- Closes the cable outlet of an AGV motor and keeps a rubber grommet squeezed round two leads.
- Datum: the outlet's middle on the motor's flat side; x along the motor, z outward. The flat is 27.8 mm wide. The motor's shell ends at x 19, and the brake housing carries the flat on from there, level but for tolerances.
- Grommet: lies in an oval recess in the motor, 20 mm along x and 22.5 across. It starts at z -2, is 5 mm thick when free, and must be squeezed by 0.6 mm.
- Leads: 7 mm at y -3 and 4 mm at y 4.8, straight out.
- Two M3 threads in the motor at x 10.5, y ±8, and none on the other side.
- A pull on a lead arrives through the rubber. IP54.
- 500 a year.

Both screws are on one side of the rubber, so the cap works as a lever. With the rubber pushing at x 0, the cap would tip about the screws. I run it on to x 20, 1 mm past the shell's end, so its tail bears at x 19 on the shell or at x 20 on the brake housing, whichever stands higher. The screws then carry 2.1 to 2.2 times the rubber's force.

Bending is greatest on the line of the screws, so a hump there brings the 6 mm plate up to 10 mm between the heads. The cap is milled from 6061-T6 flat bar, which is stiff enough to keep the far edge down.

Underneath, an oval pocket 2.4 mm deep completes the rubber's box. It leaves 4.4 mm for the 5 mm grommet. The lead holes are 0.5 mm over the jackets and chamfered outside, so that no edge cuts in. At 26 mm wide the cap stays on the flat.

The model, in CadQuery:

```python
"""Outlet cap."""

import cadquery as cq

LEAD_IN = 0.5
CLEARANCE = {3: 3.4, 4: 4.5, 5: 5.5, 6: 6.6}
OUTLET_L = 32
OUTLET_W = 26
OUTLET_T = 6
OUTLET_R = 3
OUTLET_FRONT, HUMP_X, HUMP, HUMP_H, HUMP_CHAMFER = 12, 12.5, (14, 9, 2), 10, 1
OUTLET_SCREW_AT = (10.5, 8)
BOX_D = 20
BOX_STRETCH = 2.5
BOX_DEPTH = 3
GROMMET_PLATE_T = 1
GROMMET = (18.8, 5)
GROMMET_SQUEEZE = 0.6
LEAD_PLAY = 0.5
GROMMET_Z = GROMMET_PLATE_T - BOX_DEPTH
GROMMET_BED = GROMMET_Z + GROMMET[1] - GROMMET_SQUEEZE
POWER_LEAD = (7, 3)
HALL_LEAD = (4, -4.8)
OUTLET_SCREWS = [(OUTLET_SCREW_AT[0], side * OUTLET_SCREW_AT[1]) for side in (1, -1)]
OUTLET_HOLES = [(d, (0, -at)) for d, at in (POWER_LEAD, HALL_LEAD)]


def box_outline(width=BOX_D):
    return cq.Workplane("XY").slot2D(BOX_STRETCH + width, width, 90)


def outlet_plate():
    return (
        cq.Workplane("XY")
        .center(OUTLET_L / 2 - OUTLET_FRONT, 0)
        .rect(OUTLET_L, OUTLET_W)
        .extrude(OUTLET_T)
        .edges("|Z")
        .fillet(OUTLET_R)
    )


def outlet_hump():
    length, width, radius = HUMP
    return (
        cq.Workplane("XY", origin=(HUMP_X, 0, OUTLET_T))
        .rect(length, width)
        .extrude(HUMP_H - OUTLET_T)
        .edges("|Z")
        .fillet(radius)
        .faces(">Z")
        .chamfer(HUMP_CHAMFER)
    )


cap = outlet_plate().cut(box_outline().extrude(GROMMET_BED))
for d, at in OUTLET_HOLES:
    bore = d + LEAD_PLAY
    cap = (
        cap.faces(">Z")
        .workplane(origin=(0, 0, OUTLET_T))
        .pushPoints([at])
        .cskHole(bore, bore + 2 * LEAD_IN, 90)
    )
cap = (
    cap.faces(">Z")
    .workplane(origin=(0, 0, OUTLET_T))
    .pushPoints(OUTLET_SCREWS)
    .hole(CLEARANCE[3])
)

result = cap.union(outlet_hump())
```
